The dry hull of a diving drone hangs under the upper skin, and this piece carries it. Axes: x to the right, y aft, z up.

- Hull: 90 mm across, 2.1 kg, axis at z = -5, rear end at y = -255. It is lifted in from below and held by two straps at y = -402 and -281, whose screws stand at x = ±50.5.
- Its rear cap has a screw head on top, 5.5 across, at y = -259, and a keyway 6 mm wide behind it. The hull must fit one way only.
- Ribs stand at x = ±73.5, each with a notch 8.5 wide at y = -395.5, open above z = 39.
- The spar's yoke, 4 mm thick, crosses over the hull at y = -377 to -373, 1 mm clear of it, and reaches down to z = 29 on each side. Beyond x = ±57 it sweeps aft.
- M5 screws come through the skin at (0, -365), (0, -281), (±104, -384), (±60, -399), (±60, -246) and (±60, -195). On the centre line the skin's outside lies at z = 55 and 53.
- A dive pushes the hull forward at 15 g.
- Damp and heat swell plastics here, and the hull must stay tight. Air must pass along the top.

40 a year.

Ten scattered screw points and a round saddle ask for a branching shape, so I print it in PA12. Two arches, 8 mm thick, stand over the straps. Pockets in their rear faces leave a 2 mm web inside 2.5 mm rims. Struts of 6 mm tie the arches to each other and to the screw bosses, and two arms pass the ribs' notches. The M5 and M3 threads are brass inserts.

At 15 g the hull pushes with 2.1 x 15 x 9.81 = 310 N. The straps' friction and an eye round the cap's screw head hold it; the eye's 6 mm strut is the weak spot, to be tested. Behind the eye a 4 mm key drops into the keyway; with the hull turned, it holds it proud.

Swelling would loosen a rigid saddle. So each arch's crown has a recess 2 mm deep for a strip of sponge, which keeps the hull pressed into its straps. Notches in the arches' tops let air through.

The model, in FreeCAD:

```python
"""Hull cradle."""

import FreeCAD as App
import Part
from FreeCAD import Vector
import math

SIDES = (1, -1)
HALF_SPAN = 750
ROOT_LE, TIP_LE, ROOT_TE, TIP_TE = -486, -233, 4, 14
THICKNESS, CAMBER = 0.172, 0.027  # shares of the chord
REFLEX = (0.007, 0.3)  # how far the upper surface sinks aft, and from where
TE_HALF, DRAFT = 1.2, 3
SKIN = 0.95
BOND, SEAM, PLAY = 0.15, 0.08, 0.2  # glue line, half the glue line between the skins, play of slots and sintered fits
NOSE_END, CROWN_START, CROWN_END = 0.22, 0.26, 0.3  # shares of the chord at which the section's curves meet
BLEND_END = 250
DECK_Y, DECK_Z, DECK_R, DECK_FADE, VALLEY = -500, 66, 850, (100, 150), 12
NOSE_ROWS = [
    (0, -622, 0, -585, 17, 64),
    (30, -622, 22, -585, 17, 64),
    (58, -620, 42, -585, 18, 66),
    (74, -608, 53, -580, 19, 74),
    (79, -583, 56, -562, 20, 82),
    (83, -548, 57, -530, 18, 80),
    (92, -513, 59, -488, 14, 69),
    (108, -483, 64, -442, 10, 54),
    (132, -459, 79, -396, 6, 38),
    (159, -441, 103, -358, 5, 23),
    (188, -425, 138, -326, 6, 12),
    (218, -413, 196, -309, 8, 8),
]
TOP_SCREWS = [(0, -365), (0, -281), (104, -384), (60, -399), (60, -246), (60, -195)]
RIB = 1.5
ROOT_RIB = 73.5
HULL_Z = -5
HULL_FRONT = -515
HULL_REAR = -255
HULL_D = 90
CAP_FLANGE = 3
CAP_SCREW_Z = 7
ARCHES = (-402, -281)
ARCH_T = 8
STRAP_BOLT = 50.5
CLAMP_GAP = 0.15
ARCH_RIM, ARCH_WEB, ARCH_VENT = 2.5, 2, (28, 20, 4)  # a notch for air on each side of the crown: x, width, depth
PAD_RECESS = (70, 2)


def leading(x):
    return ROOT_LE + (TIP_LE - ROOT_LE) * abs(x) / HALF_SPAN


def trailing(x):
    return ROOT_TE + (TIP_TE - ROOT_TE) * abs(x) / HALF_SPAN


def along(x, share):
    """The y that lies at that share of the chord."""
    return leading(x) + share * (trailing(x) - leading(x))


def wing(x, y):
    """Height of the plain wing's upper surface: a NACA four-digit thickness on a mean line that is arched in front and reflexed behind."""
    chord = trailing(x) - leading(x)
    f = max((y - leading(x)) / chord, 0)
    half = 5 * THICKNESS * (0.2969 * math.sqrt(f) - 0.126 * f - 0.3516 * f**2 + 0.2843 * f**3 - 0.1036 * f**4)
    sink, start = REFLEX
    t = max(f - start, 0) / (1 - start)
    return chord * (4 * CAMBER * f * (1 - f) + half - sink * 27 / 4 * t * t * (1 - t)) + TE_HALF * f


def fair(rows, t):
    """The row at t (the first column), on smooth curves that pass through the rows and never overshoot them."""
    rates = [[(v - u) / (b[0] - a[0]) for u, v in zip(a, b)] for a, b in zip(rows, rows[1:])]
    slopes = [rates[0], *([2 * p * q / (p + q) if p * q > 0 else 0 for p, q in zip(a, b)] for a, b in zip(rates, rates[1:])), rates[-1]]
    k = max(i for i in range(len(rows) - 1) if i == 0 or rows[i][0] <= t)
    h = rows[k + 1][0] - rows[k][0]
    t = (t - rows[k][0]) / h
    return [(1 + 2 * t) * (1 - t) ** 2 * a + t * (1 - t) ** 2 * h * p + t * t * (3 - 2 * t) * b + t * t * (t - 1) * h * q for a, b, p, q in zip(rows[k], rows[k + 1], slopes[k], slopes[k + 1])][1:]


def ease(v, start, end):
    t = min(max((v - start) / (end - start), 0), 1)
    return t * t * (3 - 2 * t)


def surface(x, y, inset=0):
    """Height of the upper skin behind its nose curve: deck and wing; inset measures into the craft."""
    x = abs(x)
    if inset:
        z = surface(x, y)
        return z - inset * math.hypot(1, surface(x + 1, y) - z, surface(x, y + 1) - z)
    valley = along(x, CROWN_END) - VALLEY
    arc = lambda v: DECK_Z - (v - DECK_Y) ** 2 / (2 * DECK_R)
    deck = arc(y) + (wing(x, valley) - arc(valley)) * ease(y, DECK_Y, valley)
    share = (1 - ease(x, *DECK_FADE)) * (1 - ease(y, valley - VALLEY, valley + VALLEY))
    return share * deck + (1 - share) * wing(x, y)


def curve(points):
    spline = Part.BSplineCurve()
    spline.interpolate(Points=points, Parameters=[float(k) for k in range(len(points))])
    return spline.toShape()


def bezier(*poles):
    arc = Part.BezierCurve()
    arc.setPoles(list(poles))
    return arc.toShape()


def wing_row(x):
    y = along(x, NOSE_END)
    slope = math.degrees(math.atan(wing(x, y + 0.5) - wing(x, y - 0.5)))
    return (x, leading(x), x, along(x, CROWN_START), (along(x, CROWN_START) - y) / 2, slope)


def profile(row, inset, skew):
    """One section from the outline to the trailing edge, as four curves: flank, shoulder, deck, tail. skew: cosine of its angle to the outline's normal."""
    x, y, deck_x, deck_y, leg, slope = row
    slope = math.radians(slope)
    rim, edge, up = Vector(x, y, 0), Vector(deck_x, deck_y, 0), Vector(0, 0, 1)
    inward = (edge - rim).normalize()
    on_skin = lambda p, depth=inset: Vector(p.x, p.y, surface(p.x, p.y, depth))
    shift = lambda a, b: (inward * (math.sin((a + b) / 2) / skew) - up * math.cos((a + b) / 2)) * (inset / math.cos((a - b) / 2))
    corner = on_skin(edge - inward * leg, 0)
    down = inward * -math.cos(slope) - up * math.sin(slope)
    shoulder = corner + down * leg
    rise, run = abs(shoulder.z), (shoulder - rim).dot(inward)
    reach = min(0.62 * run / math.cos(slope), 0.36 * rise / max(math.sin(slope), 0.01))
    lift = (up + inward * math.tan(math.radians(DRAFT))) * (0.42 * rise)
    steep = math.atan2(abs((shoulder + down * reach - lift).z), run - reach * math.cos(slope))
    flank = [rim + up * SEAM + inward * (inset / skew), rim + lift + shift(math.pi / 2, steep), shoulder + down * reach + shift(steep, slope), shoulder + shift(slope, slope)]
    valley, end = Vector(deck_x, along(deck_x, CROWN_END), 0), Vector(deck_x, trailing(deck_x), 0)
    deck = [on_skin(edge + (valley - edge) * (1 - (1 - k / 10) ** 1.3)) for k in range(11)]
    tail = [on_skin(valley + (end - valley) * (k / 24)) for k in range(25)]
    return [bezier(*flank), bezier(flank[3], corner + shift(slope, 0), deck[0]), curve(deck), curve(tail)]


def spaced(a, b, count):
    return [a + (b - a) * k / (count - 1) for k in range(count)]


def root_stations():
    """Rows at half steps through the nose and at quarter steps through the wing root, each with its skew."""
    x, y, deck_x, *rest = NOSE_ROWS[1]
    rows = [(k, *r) for k, r in enumerate([(-x, y, -deck_x, *rest), *NOSE_ROWS, wing_row(BLEND_END), wing_row(BLEND_END + 40)], -1)]
    stations = []
    for k in [*spaced(0, 9, 19), *spaced(9, len(NOSE_ROWS), 13)[1:-1]]:
        row, before, after = (fair(rows, k + step) for step in (0, -0.05, 0.05))
        tangent = Vector(after[0] - before[0], after[1] - before[1], 0).normalize()
        across = Vector(row[2] - row[0], row[3] - row[1], 0).normalize()
        stations.append((row, tangent.cross(across).z))
    return [*stations, (wing_row(BLEND_END), math.cos(math.atan2(TIP_LE - ROOT_LE, HALF_SPAN)))]


def layer(row, skew):
    outer, inner = profile(row, 0, skew), profile(row, SKIN, skew)
    tail = Part.makeLine(outer[-1].Vertexes[-1].Point, inner[-1].Vertexes[-1].Point)
    rim = Part.makeLine(inner[0].Vertexes[0].Point, outer[0].Vertexes[0].Point)
    return Part.Wire([*outer, tail, *inner[::-1], rim])


def root_layer():
    """The right half of the nose and wing root, between two depths under the surface."""
    return Part.makeLoft([layer(row, skew) for row, skew in root_stations()], True, False, False, 8)


root_surfaces = [face.Surface for face in root_layer().Faces if isinstance(face.Surface, Part.BSplineSurface)]


def seat(x, y):
    """The point on the outside of the skin there, and the skin's normal, which points outward."""
    right = max(abs(x), 0.01)
    line = Part.Line(Vector(right, y, 0), Vector(right, y, 1))
    hits = [(p.Z, skin) for skin in root_surfaces for p in line.intersectCS(skin)[0]]
    z, skin = max(hits, key=lambda hit: hit[0])
    normal = skin.normal(*skin.parameter(Vector(right, y, z)))
    normal = normal * math.copysign(1, normal.z)
    normal = Vector(normal.x * ((x > 0) - (x < 0)), normal.y, normal.z).normalize()
    return Vector(x, y, z), normal


def post(at, way, d, depth):
    """A round boss, or a hole, that runs down from the point, against way."""
    return Part.makeCylinder(d / 2, depth, at, way * -1)


def strut(a, b, d):
    way = Vector(b) - Vector(a)
    return Part.makeCylinder(d / 2, way.Length, Vector(a), way)


def block(xs, ys, zs):
    size = [abs(v[1] - v[0]) for v in (xs, ys, zs)]
    return Part.makeBox(*size, Vector(min(xs), min(ys), min(zs)))


def slot(x, y, z, width, r):
    """A cutter with round ends, through an arch."""
    a, b, y = x - width / 2 + r, x + width / 2 - r, y - ARCH_T / 2
    outline = Part.Wire([
        Part.LineSegment(Vector(a, y, z - r), Vector(b, y, z - r)).toShape(),
        Part.Arc(Vector(b, y, z - r), Vector(b + r, y, z), Vector(b, y, z + r)).toShape(),
        Part.LineSegment(Vector(b, y, z + r), Vector(a, y, z + r)).toShape(),
        Part.Arc(Vector(a, y, z + r), Vector(a - r, y, z), Vector(a, y, z - r)).toShape(),
    ])
    return Part.Face(outline).extrude(Vector(0, ARCH_T, 0))


def paired(points):
    return [(s * x, *rest) for x, *rest in points for s in (SIDES if x else (1,))]


COAT = 0.05
UNDER = SKIN + COAT
INSERT = {3: 4, 5: 6}  # thread: length of its heat-set insert; the hole is 1 over the thread


def top_boss(at, normal):
    return post(at - normal * UNDER, normal, 11, 10)


def insert_hole(at, way, thread):
    return post(at + way * 0.3, way, thread + 1, INSERT[thread] + 2.6)


def rib_face(x, way, reach=0):
    """x of a rib's outer (1) or inner face, or so far beyond it."""
    return x + way * (RIB / 2 + reach)


def under(x, y):
    at, normal = seat(x, y)
    return at - normal * 8.4


edge, low = rib_face(ROOT_RIB, -1, BOND), HULL_Z + CLAMP_GAP
top_seats = [seat(x, y) for x, y in paired(TOP_SCREWS)]
solids, cuts = [], []

for y in ARCHES:
    top = round(min(surface(x, y + ARCH_T / 2) for x in (0, edge)) - 3)
    front_y, rear_y = y - ARCH_T / 2, y + ARCH_T / 2
    arch = block((-edge, edge), (front_y, rear_y), (low, top))
    ring = strut((0, front_y, HULL_Z), (0, rear_y, HULL_Z), HULL_D + 2 * (PAD_RECESS[1] + ARCH_RIM))
    for s in SIDES:
        arch = arch.cut(strut((s * 57, front_y, 22), (s * 57, rear_y, 22), 20))
        arch = arch.cut(slot(s * ARCH_VENT[0], y, top, ARCH_VENT[1], ARCH_VENT[2]))
        # pockets in its rear face
        pocket = block((s * (ARCH_T + ARCH_RIM), s * (edge - ARCH_RIM)), (front_y + ARCH_WEB, rear_y), (low + ARCH_T + ARCH_RIM, top - ARCH_RIM - ARCH_VENT[2]))
        arch = arch.cut(pocket.cut(ring))
    solids.append(arch)

front, middle, ear, _, second, third = TOP_SCREWS
runs = [(front, middle)]
for s in SIDES:
    runs += [[(s * x, y) for x, y in run] for run in (((second[0], ARCHES[1]), second), (second, third))]
    foot = (s * second[0], ARCHES[0], under(*ear).z - 2)
    solids.append(strut(under(s * ear[0], ear[1]), foot, 6))
    solids.append(strut((s * (edge - 7), ARCHES[0], low + 4), (s * (edge - 7), ARCHES[1], low + 4), 6))  # a rail under the yoke
for a, b in runs:
    solids.append(strut(under(*a), under(*b), 6))
for at, normal in top_seats:
    solids.append(top_boss(at, normal))

up = Vector(0, 0, 1)
key = Vector(0, HULL_REAR + CAP_FLANGE - CAP_SCREW_Z, HULL_Z + HULL_D / 2 + 4)  # an eye round the rear cap's top screw locates the hull
solids.append(strut(under(0, ARCHES[1]), key - up * 2.8, 6))
solids.append(post(key, up, 11, 3.7))
solids.append(block((-2, 2), (HULL_REAR + PLAY, HULL_REAR + CAP_FLANGE), (key.z - 7, key.z)))  # a key, which holds it proud unless the rear cap's keyway is there
cuts.append(post(key + up, up, 5.5 + 2 * PLAY, 8))
cuts.append(strut((0, HULL_FRONT, HULL_Z), (0, HULL_REAR, HULL_Z), HULL_D))
for y in ARCHES:  # recesses for the pads
    front_y, rear_y = y - ARCH_T / 2, y + ARCH_T / 2
    recess = strut((0, front_y, HULL_Z), (0, rear_y, HULL_Z), HULL_D + 2 * PAD_RECESS[1])
    cuts.append(recess.common(block((-PAD_RECESS[0] / 2, PAD_RECESS[0] / 2), (front_y, rear_y), (HULL_Z, HULL_Z + HULL_D))))
for at, normal in top_seats:
    cuts.append(insert_hole(at - normal * UNDER, normal, 5))
for y in ARCHES:
    for s in SIDES:
        cuts.append(insert_hole(Vector(s * STRAP_BOLT, y, low), Vector(0, 0, -1), 3))

cradle = solids[0].multiFuse(solids[1:]).removeSplitter()
for tool in cuts:
    cradle = cradle.cut(tool)

result = cradle.removeSplitter()
Part.show(result)
```
